- Two air tubes of 8 mm and a sensor cable of 4.7 mm cross from a furnace's frame to its swinging door. This piece anchors the bundle on the door, so that the fittings beyond it feel no pull.
- In its spiral wrap the bundle is about 18 mm across. It is held by cable ties.
- The anchor stands at mid-height on the door's domed jacket, 469 mm from the door's axis toward the hinge. The bundle runs on from there toward the axis.
- The jacket is 304L, 4 mm thick, with an outer radius of 1252 mm. It holds water at 3 bar and must not be pierced.
- About 450 mm of bundle hangs free between frame and anchor, and flexes as the door swings through 95°.
- Make 12 a year.

The jacket must stay whole, so nothing is screwed or drilled: the anchor is a small plate welded on edge. It is 304L, the same as the skin under it, and is painted along with the door.

The plate is 56 mm long, 27 high and 6 thick. A slot of 44 × 15 mm leaves 6 mm of metal above and below. The bundle lies along the top edge, and the ties go through the slot, which can be reached from both sides. Its length leaves room for two ties spaced apart, so the bundle cannot swivel as the door moves. The top corners are rounded to 6 mm, where the tubes bend away.

The foot is cut to the dome's radius of 1252 mm. Over 56 mm that is a hollow of only 0.3 mm, but the laser cuts it at no extra cost and the weld starts without a gap.

The model, in CadQuery:

```python
"""Door tie bridge. The origin is the middle of its foot, on the jacket's outer face; x runs along the bundle, and z points straight out of the dome."""

import cadquery as cq

WALL = 8
WATER_GAP = 20
JACKET_T = 4
JACKET_IN = WALL + WATER_GAP
CROWN = 1220
JACKET_CROWN = CROWN + JACKET_IN + JACKET_T
TIE_BRIDGE = (56, 27, 6)
onto = JACKET_CROWN

wide, high, t = TIE_BRIDGE

bridge = (
    cq.Workplane("XZ")
    .center(0, (high - 1) / 2)
    .rect(wide, high + 1)
    .extrude(t / 2, both=True)
    .edges("|Y and >Z")
    .fillet(t)
)
slot = (
    cq.Workplane("XZ")
    .center(0, high / 2)
    .slot2D(wide - 2 * t, high - 2 * t)
    .extrude(t, both=True)
)
jacket = cq.Workplane("XZ").center(0, -onto).circle(onto).extrude(t, both=True)

result = bridge.cut(slot).cut(jacket)
```
